The front wheel of a rubber track turns on this fixed shaft. Two sliding blocks hold its ends and push the wheel forward to keep the track tight.

From the wheel's middle, to each side:
- Bearings 30206: 30 mm bore, inner rings 16 wide, ending at 25.5 mm. A shim of about 1 mm behind each sets the end play.
- A seal collar, 30 mm bore, fills the space from there to the block's face at 40 mm.
- The block has a 25 mm bore, 18 deep. An M12 countersunk screw comes through it from outside, with its tip at 39.7 mm.
- Block, collar, bearing and shim must be clamped together.

The wheel is pushed back with up to 18.9 kN. The bearings run in oil, which must be filled through the shaft after assembly and then plugged. 600 a year.

Each block takes half the push, 9.5 kN, about 31.5 mm from the bearing's middle. That is 300 N m, or 113 MPa in a 30 mm shaft with an 8 mm hole. C45 bright bar carries this without heat treatment, so the shaft is turned from a sawn length.

A 36 mm shoulder, 17 mm long, stands in the middle, and the shims lean on it. The 30 mm seats end at 39.5 mm, half a millimetre short of the blocks. The screws therefore clamp the stack of collar, bearing and shim, and not the shaft's own step. For the same reason the 25 mm ends reach only 17 mm into bores of 18.

Both ends are tapped M12, 24 mm deep. From one of them a hole runs on to the middle, where a 4 mm cross hole lets the oil out between the bearings. An M8 thread below the screw takes the plug, so the screw covers it.

The part in CadQuery (millimetres):

```python
"""Idler shaft."""

import cadquery as cq

LEAD = 0.5  # lead-in chamfer of small seats and shaft ends
SLIP = 0.03  # clearance, off the shaft, in the bearing rings that stand still
COARSE = {6: 1, 8: 1.25, 10: 1.5, 12: 1.75, 16: 2}
FRAME_W = 155
FRAME_T = 6
FRAME_INSIDE = FRAME_W / 2 - FRAME_T
WHEEL_SHAFT_D = 30
WHEEL_SHOULDER_D = 36
COLLAR_L = 14.5
IDLER_SHIM_T = 1
END_THREAD_L = 24  # M12
FILL_PLUG_AT, FILL_PLUG_L, FILL_HOLE_D = 32, 8, 4  # an M8 plug lies under the screw at one end
IDLER_TAPER_CONE_W = 16  # 30206
SIDE_PLAY = 1.5
BLOCK_W = 30
BLOCK_INSIDE = FRAME_INSIDE - SIDE_PLAY - BLOCK_W
IDLER_END_D, IDLER_END_L = 25, 17
IDLER_SEAT_END = BLOCK_INSIDE - COLLAR_L


def half_section(points):
    """Half the section of a turned piece, as (radius, height), ready to revolve about Z."""
    return cq.Workplane("XZ").polyline(points).close()


def blind_hole(d, depth):
    """A drilled hole with its point, running down from z = 0."""
    section = half_section([(0, 0), (d / 2, 0), (d / 2, -depth), (0, -depth - 0.18 * d)])
    return section.revolve(360, (0, 0, 0), (0, 1, 0))


def tapped_hole(d, depth, pitch=None):
    """A thread at its major diameter, over a core hole that runs three pitches deeper."""
    pitch = pitch or COARSE[d]
    thread = cq.Workplane("XY").circle(d / 2).extrude(-depth)
    return blind_hole(d - pitch, depth + 3 * pitch).union(thread)


def both_halves(points):
    """A contour that is symmetric about z = 0, from its upper half."""
    return [(r, -z) for r, z in reversed(points)] + points


WHEEL_SHAFT_R = (WHEEL_SHAFT_D - SLIP) / 2


def shaft_contour(shoulder, seat_end, end_r, half):
    """Half of the shaft's outline, from its middle outward."""
    return [(WHEEL_SHOULDER_D / 2, shoulder), (WHEEL_SHAFT_R, shoulder), (WHEEL_SHAFT_R, seat_end - LEAD), (WHEEL_SHAFT_R - LEAD, seat_end),
            (end_r, seat_end), (end_r, half - LEAD), (end_r - LEAD, half)]


FILL_THREAD_L = FILL_PLUG_AT + FILL_PLUG_L + 2
IDLER_SHOULDER_AT, IDLER_SHAFT_HALF = IDLER_SEAT_END - IDLER_TAPER_CONE_W - IDLER_SHIM_T, BLOCK_INSIDE + IDLER_END_L
IDLER_SHAFT_OUTSIDE = shaft_contour(IDLER_SHOULDER_AT, BLOCK_INSIDE - 0.5, IDLER_END_D / 2 - 0.025, IDLER_SHAFT_HALF)
contour = IDLER_SHAFT_OUTSIDE

half = contour[-1][1]
end_thread = tapped_hole(12, END_THREAD_L).translate((0, 0, half))
fill_thread = cq.Workplane("XY", origin=(0, 0, half)).circle(8 / 2).extrude(-FILL_THREAD_L)
fill_bore = blind_hole(8 - COARSE[8], half + FILL_HOLE_D).translate((0, 0, half))
cross_hole = cq.Workplane("YZ").circle(FILL_HOLE_D / 2).extrude(WHEEL_SHOULDER_D, both=True)

shaft = (
    half_section(both_halves([*contour, (0, half)]))
    .revolve(360, (0, 0, 0), (0, 1, 0))
    .cut(end_thread)
    .cut(end_thread.rotate((0, 0, 0), (1, 0, 0), 180))
    .cut(fill_thread)
    .cut(fill_bore)
    .cut(cross_hole)
)

result = shaft
```
